Under each of a toy quadcopter's four motors it needs something to land on that also keeps the motor from sliding down out of its sleeve. The motor's housing has a 0.8 mm floor whose underside is 1 mm above the ground, with a 2.4 mm hole on the motor's axis; the motor's rear cap is 3.0 mm above the ground, and its leads leave a circle of 3.8 mm free. Any one of them may take a 1 m drop of the 65 g aircraft onto a hard floor, it must go in by hand from below, and the yearly need is 600,000.

Landing softly and snapping into a hole both call for a rubbery material, so this is a TPE injection moulding.

The sole is 7 mm across and 1 mm thick, which fills the space under the housing. A 2.5 mm stem sits tight in the 2.4 mm hole. Above the floor a 3.0 mm barb overhangs the hole by 0.3 mm all round, and a cone on top leads it in.

The cone's tip is at 3.3 mm, 0.3 mm past the motor's cap, so the rubber stays squeezed and holds the motor up. The barb keeps within the circle between the leads. It is an undercut, but soft enough to strip from the mould without a slide.

The model, in CadQuery:

```python
"""Foot."""

import cadquery as cq

PP_WALL = 0.8
CUP_STEPS = [(11.5, -6, 6), (4.5, -3.3, 4.8), (1, -1, 4.5)]  # bottom, outer end, half width
FOOT_D = 7
FOOT_STEM_D = 2.5
FOOT_BARB_D = 3.0
FOOT_SQUEEZE = 0.3
MOTOR_L = 16
MOTOR_TOP = 18.6
MOTOR_RECESS = 0.4


def make_foot():
    """Its barb holds it in the cup, and its tip bears on the motor's rear cap."""
    sole, tip = CUP_STEPS[-1][0], MOTOR_TOP - MOTOR_L + MOTOR_RECESS + FOOT_SQUEEZE
    return (
        cq.Workplane("XZ")
        .lineTo(FOOT_D / 2 - 0.5, 0)
        .tangentArcPoint((FOOT_D / 2, 0.5), relative=False)
        .lineTo(FOOT_D / 2, sole)
        .lineTo(FOOT_STEM_D / 2, sole)
        .lineTo(FOOT_STEM_D / 2, sole + PP_WALL)
        .lineTo(FOOT_BARB_D / 2, sole + PP_WALL)
        .lineTo(FOOT_BARB_D / 2, sole + PP_WALL + 0.3)
        .lineTo(0.9, tip)
        .lineTo(0, tip)
        .close()
        .revolve(360, (0, 0, 0), (0, 1, 0))
    )


result = make_foot()
```
